This link joins the shoulder and elbow of a SCARA robot, 450 mm apart. Heights are from its underside, which passes 1 mm over fixed stops.

- Shoulder: the reducer's turning ring (Ø110, sixteen M5 threads on Ø100) has its face at 34 mm. Round it a fixed ring of Ø142, with screw heads, reaches 27 mm.
- Elbow: a Ø110 reducer ring seats at 58 mm on twelve M4 screws on Ø102. The next arm sweeps 83 mm up, and 73 mm beyond 70 mm radius.

A vertical Ø34.5 conduit stands 116 mm behind the shoulder axis and must be cleared at ±125°. Stop screws sit 93 mm from the shoulder axis (M8, below) and 85 mm from the elbow axis (M10, above). The link takes 220 N m of bending, 76 N m of twist and 281 N m of swing torque, and keeps grease in both reducers. Yearly need: 500.

Stiffness matters more than strength here, so the link is a deep ribbed section: 68 mm high with 12 mm walls, open below. Taken as a U 134 mm wide, it sees 220,000 × 46.5 / 1.22 million = 8 MPa. Diagonal 10 mm ribs between the flanks resist the twist.

I sand cast it in A356 with the pockets down, so they need no core. The underside is the machining datum for both reducer seats, which keeps the two axes parallel.

The flanks narrow from 153 mm at the elbow to 134 mm toward the shoulder, where the link swings past the conduit. A Ø146 recess, 28 mm deep, clears the fixed ring and its screw heads.

The shoulder screws go in from above, with 12 mm of metal under their heads, beneath a capped recess. Cast pockets hold grease at both reducers, each with a plug on the outside.

The model, in CadQuery:

```python
"""Inner link."""

import math
import cadquery as cq

LINK_L = 450
PITCH = {2.5: 0.45, 3: 0.5, 4: 0.7, 5: 0.8, 6: 1, 8: 1.25, 10: 1.5}
CORE = {3: 2.5, 4: 3.3, 5: 4.2, 6: 5, 8: 6.8, 10: 8.5}
CLEAR = {2.5: 2.9, 3: 3.4, 4: 4.5, 5: 5.5, 6: 6.6}
DRILL_POINT = 140
LEAD_IN = 0.5
SPOT_D, SPOT_DEEP = 12, 1.5  # spot face under each grease plug's head
DRAFT = 1
GASKET_GAP = 0.8
SHOULDER_GEAR = dict(ring_h=30, spline_d=110, spline_h=12, spline_circle=100, screw=5)  # hat-type strain wave unit, size 32
ELBOW_GEAR = dict(ring_d=110, ring_circle=102, spline_d=85, screw=4)  # size 25
RING_ANGLES = [15 + 30 * k for k in range(12)]
SPLINE_ANGLES = [22.5 * k for k in range(16)]
SPLINE_TWIST = 11.25  # at the shoulder: the grease passage runs between two screws
DIAPHRAGM_GAP, DIAPHRAGM_OVER = 1.5, 3  # relief in a ring's seat, so that the hat can flex: deep, and wider than the circular spline
SIX = [30 + 60 * k for k in range(6)]


def polar(diameter, angles):
    return [(diameter / 2 * math.cos(math.radians(a)), diameter / 2 * math.sin(math.radians(a))) for a in angles]


COLUMN_H = 225
FLANGE_SEAT = 10  # for the reducer's outer ring, whose screws run through into the pedestal
NOTCH, NOTCH_DEEP = 6, 3.5  # zero marks
LINK_Z, LINK_H, LINK_W, BARREL_R, BARREL_BLEND, LINK_EDGE = 243, 68, 153, 90.5, 40, 2.5
BACK_RIB_W, BACK_RIB_X, BACK_RIB_SLOPE, BACK_RIB_BLEND = 26, -91.5, 30, 4  # the upright rib that carries the shoulder's grease plug
LINK_NARROW = 134  # its width toward the shoulder, where it swings past the conduit
LINK_WALL, LINK_RIB = 12, 10
LINK_RIB_ENDS = [(110, -68), (188, 68), (266, -68), (344, 68)]
LINK_TOOLING = [(120, 0), (334, 0)]  # holes that screw it to the milling fixture
SHOULDER_STOP_X, ELBOW_STOP_R, STOP_BOSS_D, STOP_BOSS_H = 93, 85, 17, 4
BOSS_D, BOSS_H = 138, 10
SHOULDER_SEAT = COLUMN_H + FLANGE_SEAT + SHOULDER_GEAR["spline_h"] + SHOULDER_GEAR["ring_h"] - LINK_Z
RING_ROOM_D, RING_ROOM_H = 146, 28  # it clears the fixed ring and its screw heads
SPLINE_HOLES, SPLINE_SINK = polar(SHOULDER_GEAR["spline_circle"], [a + SPLINE_TWIST for a in SPLINE_ANGLES]), (10, 20)  # under the cap
ELBOW_SEAT = 58
DOME_R, DOME_TOP, DOME_ROOF = 40, 52, 60  # grease room over the shoulder reducer
SUMP_R, SUMP_Z, SUMP_WALL, ELBOW_DECK = 40, 23, 8, 40  # grease room under the elbow reducer
SHOULDER_PORT_Z, ELBOW_PORT_Z, PORT_RIB, PORT_THREAD = 45, 29, 16, 10
CAP_D = 166
CAP_SINK = 2
CAP_SEAT_D, CAP_REBATE_D, CAP_HOLES = CAP_D + 0.6, 154, polar(124, SIX)  # a gasket lies under its rim


def level(z, x=0):
    return cq.Workplane("XY", origin=(x, 0, z))


def turned(*points, x=0):
    """A round piece from its half section (r, z), about an upright axis at x."""
    return cq.Workplane("XZ", origin=(x, 0, 0)).polyline(points).close().revolve(360, (0, 0, 0), (0, 1, 0))


def drilled_depth(m, depth):
    return depth + 3 * PITCH[m]


def blind_thread(m, depth):
    floor, r = -drilled_depth(m, depth), CORE[m] / 2
    tip = floor - r / math.tan(math.radians(DRILL_POINT / 2))
    return turned((0, 1), (m / 2, 1), (m / 2, -depth), (r, -depth), (r, floor), (0, tip)).val()


def tap(plane, spots, m, depth):
    """Blind tapped holes that run down the z of the workplane."""
    thread = blind_thread(m, depth)
    return plane.pushPoints(spots).eachpoint(lambda loc: thread.moved(loc), True)


def bore(plane, spots, d, depth):
    """Flat-ended holes that run down the z of the workplane."""
    return plane.pushPoints(spots).circle(d / 2).extrude(-depth)


def link_flanks(inset=0):
    """The link without its barrel: two straight sides on a narrow and a wide round end."""
    narrow, wide = LINK_NARROW / 2 - inset, LINK_W / 2 - inset
    lean = 90 + math.degrees(math.asin((wide - narrow) / LINK_L))
    (a, b), (c, d) = polar(2 * narrow, (lean, -lean)), [(LINK_L + x, y) for x, y in polar(2 * wide, (-lean, lean))]
    return (
        cq.Workplane("XY")
        .moveTo(*a)
        .threePointArc((-narrow, 0), b)
        .lineTo(*c)
        .threePointArc((LINK_L + wide, 0), d)
        .close()
        .val()
    )


def link_plan():
    rib_foot = BACK_RIB_W + 4 * BACK_RIB_BLEND / math.tan(math.radians(BACK_RIB_SLOPE))
    return (
        cq.Sketch()
        .face(link_flanks())
        .circle(BARREL_R)
        .clean()
        .vertices(cq.selectors.BoxSelector((0, -BARREL_R, -1), (BARREL_R, BARREL_R, 1)))
        .fillet(BARREL_BLEND)
        .reset()
        .push([(BACK_RIB_X + BACK_RIB_BLEND, 0)])
        .trapezoid(rib_foot, 2 * BACK_RIB_BLEND, BACK_RIB_SLOPE, angle=90)
        .reset()
        .clean()
        .vertices(cq.selectors.BoxSelector((-100, -BACK_RIB_W, -1), (0, BACK_RIB_W, 1)))
        .fillet(BACK_RIB_BLEND)
        .reset()
    )


def link_skin():
    foot, stop = BOSS_D / 2, STOP_BOSS_D / 2
    top = LINK_H + BOSS_H
    skin = level(0).placeSketch(link_plan()).extrude(LINK_H, taper=DRAFT).faces(">Z").edges().fillet(LINK_EDGE)
    boss = turned((0, LINK_H - 1), (foot + 3, LINK_H - 1), (foot + 3, LINK_H), (foot + 0.2, LINK_H + 2.5), (foot, top), (0, top), x=LINK_L)
    stop_boss = cq.Solid.makeCone(stop + 0.2, stop, STOP_BOSS_H, cq.Vector(LINK_L - ELBOW_STOP_R, 0, LINK_H))
    return skin.union(boss).union(stop_boss)


def link_hollows():
    """The pockets between the ribs, open below."""
    cross = LINK_L - ELBOW_STOP_R
    left, right = BARREL_R / 2, cross - LINK_RIB / 2
    bays = (
        cq.Sketch()
        .push([((left + right) / 2, 0)])
        .rect(right - left, LINK_W)
        .reset()
        .face(link_flanks(LINK_WALL), mode="i")
        .circle(SHOULDER_STOP_X + LINK_WALL, mode="s")
    )
    for a, b in zip(LINK_RIB_ENDS, LINK_RIB_ENDS[1:]):
        lean = math.degrees(math.atan2(b[1] - a[1], b[0] - a[0]))
        bays = bays.push([((a[0] + b[0]) / 2, 0)]).rect(2 * LINK_W, LINK_RIB, lean, mode="s").reset()
    bays = bays.clean().vertices().fillet(6).reset()
    end = (
        cq.Sketch()
        .push([(cross + LINK_WALL + LINK_W, 0)])
        .rect(2 * LINK_W, LINK_W)
        .reset()
        .face(link_flanks(LINK_WALL), mode="i")
        .clean()
        .vertices("<X")
        .fillet(10)
        .reset()
    )
    cup = (
        cq.Sketch()
        .circle(SUMP_R + SUMP_WALL - 1)
        .push([(LINK_W / 4, 0)])
        .rect(LINK_W / 2, PORT_RIB)
        .reset()
        .clean()
        .vertices(cq.selectors.BoxSelector((1, -PORT_RIB, -1), (SUMP_R + SUMP_WALL, PORT_RIB, 1)))
        .fillet(6)
        .reset()
    )
    bay_pockets = level(0).placeSketch(bays).extrude(LINK_H - LINK_WALL, taper=1.5).faces(">Z").edges().fillet(3)
    end_pocket = level(0).placeSketch(end).extrude(ELBOW_DECK, taper=1.5).faces(">Z").edges().fillet(3)
    sump_cup = level(SUMP_Z - SUMP_WALL, LINK_L).placeSketch(cup).extrude(ELBOW_DECK, taper=-1.5)
    return bay_pockets.union(end_pocket.cut(sump_cup))


def dome(r, z, height, x=0):
    """A cast pocket that narrows as it goes from z by height."""
    up = 1 if height > 0 else -1
    end_r = r - abs(height) * math.tan(math.radians(2))
    pocket = cq.Solid.makeCone(r, end_r, abs(height), cq.Vector(x, 0, z), cq.Vector(0, 0, up))
    return cq.Workplane(obj=pocket).faces(">Z" if height > 0 else "<Z").edges().fillet(3)


SHOULDER_PORT = cq.Plane(
    (BACK_RIB_X + SHOULDER_PORT_Z * math.tan(math.radians(DRAFT)) + SPOT_DEEP, 0, SHOULDER_PORT_Z), (0, 1, 0), (-1, 0, 0)
)
ELBOW_PORT = cq.Plane(
    (LINK_L + LINK_W / 2 - ELBOW_PORT_Z * math.tan(math.radians(DRAFT)) - SPOT_DEEP, 0, ELBOW_PORT_Z), (0, 1, 0), (1, 0, 0)
)
GREASE_PORTS = [(SHOULDER_PORT, -BACK_RIB_X - DOME_R + 2), (ELBOW_PORT, LINK_W / 2 - SUMP_R + 2)]  # with their lengths

cap_seat, boss_top = LINK_H - CAP_SINK, LINK_H + BOSS_H
link = link_skin().cut(link_hollows())

# shoulder
spline_r = SHOULDER_GEAR["spline_d"] / 2
link = (
    link.cut(level(0).circle(RING_ROOM_D / 2).extrude(RING_ROOM_H))
    .cut(turned((0, RING_ROOM_H), (spline_r + LEAD_IN, RING_ROOM_H), (spline_r, RING_ROOM_H + LEAD_IN), (spline_r, SHOULDER_SEAT), (0, SHOULDER_SEAT)))
    .cut(dome(DOME_R, SHOULDER_SEAT, DOME_TOP - SHOULDER_SEAT))
    .cut(level(cap_seat).circle(CAP_SEAT_D / 2).extrude(CAP_SINK))
    .cut(level(cap_seat).circle(CAP_SEAT_D / 2).circle(CAP_REBATE_D / 2).extrude(-GASKET_GAP))
    .cut(dome(DOME_R, cap_seat, DOME_ROOF - cap_seat))
    .cut(bore(level(cap_seat), SPLINE_HOLES, CLEAR[SHOULDER_GEAR["screw"]], cap_seat - SHOULDER_SEAT))
    .cut(bore(level(cap_seat), SPLINE_HOLES, *SPLINE_SINK))
    .cut(tap(level(cap_seat), CAP_HOLES, 4, 9))
    .cut(bore(level(LINK_H), LINK_TOOLING, CLEAR[5], LINK_WALL + 1))
    .cut(tap(cq.Workplane(cq.Plane((SHOULDER_STOP_X, 0, 0), (1, 0, 0), (0, 0, -1))), [(0, 0)], 8, 18))
)

# elbow
ring_r = ELBOW_GEAR["ring_d"] / 2
link = (
    link.cut(turned((0, boss_top), (ring_r + LEAD_IN, boss_top), (ring_r, boss_top - LEAD_IN), (ring_r, ELBOW_SEAT), (0, ELBOW_SEAT), x=LINK_L))
    .cut(dome(SUMP_R, ELBOW_SEAT, SUMP_Z - ELBOW_SEAT, x=LINK_L))
    .cut(bore(level(ELBOW_SEAT, LINK_L), [(0, 0)], ELBOW_GEAR["spline_d"] + DIAPHRAGM_OVER, DIAPHRAGM_GAP))
    .cut(tap(level(ELBOW_SEAT, LINK_L), polar(ELBOW_GEAR["ring_circle"], RING_ANGLES), ELBOW_GEAR["screw"], 13))
    .cut(tap(level(LINK_H + STOP_BOSS_H, LINK_L - ELBOW_STOP_R), [(0, 0)], 10, 19))
)

for port, length in GREASE_PORTS:
    link = (
        link.cut(cq.Workplane(port).circle(SPOT_D / 2).extrude(2 * SPOT_DEEP))
        .cut(cq.Workplane(port).circle(5 / 2).extrude(-PORT_THREAD))
        .cut(cq.Workplane(port).circle(CORE[5] / 2).extrude(-length))
    )

# zero marks: a notch in each rim
link = link.cut(level(0).center(0, -BARREL_R).slot2D(2 * NOTCH_DEEP, NOTCH, 90).extrude(NOTCH))
link = link.cut(level(boss_top, LINK_L - BOSS_D / 2).slot2D(2 * NOTCH_DEEP, NOTCH).extrude(-NOTCH))

result = link
```
